- Takes the motor's drive in a servo and passes it to a small pinion fixed in its middle.
- Datum: the wheel's underside, on its axis.
- Driver: 12 teeth, module 0.3, 20°, shifted outward by 0.4 module, 9 mm away, from z -0.3 to 1.8. The stage must reduce 4:1.
- Pinion in the middle: 14 teeth, module 0.3, shifted outward by 0.4. For the first 1.4 mm its teeth are turned down to 4.44 across; above that they are full height. It enters from above.
- Room: radius 7.55 about the axis, and another gear at z 1.8.
- Load: 0.06 N m with reversals, up to 8,600 rpm, in grease.
- 2,000 a year.

Forty-eight teeth give the 4:1. Shifting them inward by 0.4 module keeps the 9 mm centres and brings the tip radius to 7.38, so 0.17 mm stays free all round. The width is 1.4 mm, the length of the pinion's turned-down teeth, and leaves 0.4 under the next gear.

The torque reverses constantly, so I don't rely on a plain press fit. The hole is broached to the pinion's own tooth form with 0.02 mm of interference, and the teeth carry the torque as a spline does. A cone at the upper mouth leads the pinion in.

The blank is turned from 42CrMo4, broached, hobbed and then hardened to 48 HRC. The tooth force is only about 9 N, so I leave the disc solid and plain.

CAD program (CadQuery, mm):

```python
"""First wheel."""

import math
import cadquery as cq


class Gear:
    def __init__(self, module, teeth, shift, backlash):
        self.module = module
        self.teeth = teeth
        self.shift = shift
        self.backlash = backlash


LEAD_IN = 0.3  # the cone at the hole's mouth opens this far beyond the pinion's root radius
PRESS = 0.02
PRESSURE_ANGLE, SHIFT = 20, 0.4
WHEEL_1 = Gear(0.3, 48, -SHIFT, 0.02)
PINION_1 = Gear(0.3, 14, SHIFT, 0.015)
WHEEL_1_W = 1.4


def tan(angle):
    return math.tan(math.radians(angle))


def polar(r, angle):
    return r * math.cos(math.radians(angle)), r * math.sin(math.radians(angle))


def tip_r(gear):
    return gear.module * (gear.teeth / 2 + 1 + gear.shift)


def root_r(gear):
    return tip_r(gear) - 2.25 * gear.module


def stub_r(pinion):
    """A pinion's teeth are turned down to this where they key into its wheel."""
    return tip_r(pinion) - pinion.module


def key_r(gear):
    """Where the round root ends and the flank begins."""
    return root_r(gear) + 0.45 * gear.module


def base_r(gear):
    return gear.module * gear.teeth / 2 * math.cos(math.radians(PRESSURE_ANGLE))


def half_tooth(gear, r):
    """Half the angle that an involute tooth covers at radius r."""
    involute = lambda a: math.tan(a) - a
    thickness = gear.module * (math.pi / 2 + 2 * gear.shift * tan(PRESSURE_ANGLE)) - gear.backlash
    pressure = math.acos(min(1, base_r(gear) / r))
    return math.degrees(thickness / (gear.module * gear.teeth) + involute(math.radians(PRESSURE_ANGLE)) - involute(pressure))


def toothed(gear):
    """The outline of a gear with round roots, and a tooth on +x."""
    foot, pitch = max(key_r(gear), base_r(gear)), 360 / gear.teeth
    middle, tip = (foot + tip_r(gear)) / 2, tip_r(gear)
    at_foot, at_middle, at_tip = [half_tooth(gear, r) for r in (foot, middle, tip)]
    outline = cq.Workplane("XY").moveTo(*polar(foot, -at_foot))
    for k in range(gear.teeth):
        turn = k * pitch
        outline = (
            outline
            .threePointArc(polar(middle, turn - at_middle), polar(tip, turn - at_tip))
            .threePointArc(polar(tip, turn), polar(tip, turn + at_tip))
            .threePointArc(polar(middle, turn + at_middle), polar(foot, turn + at_foot))
            .threePointArc(polar(root_r(gear), turn + pitch / 2), polar(foot, turn + pitch - at_foot))
        )
    return outline.close()


def key_points(pinion):
    """The toothed hole that a pinion's stub teeth are pressed into; its own teeth reach down into their roots."""
    pitch, floor, outer = 360 / pinion.teeth, root_r(pinion) + 2 * PRESS, stub_r(pinion) - PRESS / 2
    flank = [(r, half_tooth(pinion, r) - math.degrees(PRESS / 2 / r)) for r in (key_r(pinion), (key_r(pinion) + outer) / 2, outer)]
    flank = [(floor, (flank[0][1] + pitch / 2) / 2), *flank]
    tooth = [*[(r, -half) for r, half in flank], (outer, 0), *flank[::-1]]
    return [polar(r, k * pitch + turn) for k in range(pinion.teeth) for r, turn in tooth]


def key_mouth(pinion):
    """The cone, under z = 0, that leads a pinion's stub teeth into their hole."""
    r = root_r(pinion) + LEAD_IN
    cone = cq.Solid.makeCone(r - 2 * LEAD_IN, r, 2 * LEAD_IN, pnt=cq.Vector(0, 0, -2 * LEAD_IN))
    return cq.Workplane(obj=cone)


gear = WHEEL_1
width = WHEEL_1_W
pinion = PINION_1

wheel = toothed(gear).extrude(width)
key = cq.Workplane("XY").polyline(key_points(pinion)).close().extrude(width)

result = wheel.cut(key).cut(key_mouth(pinion).translate((0, 0, width)))
```
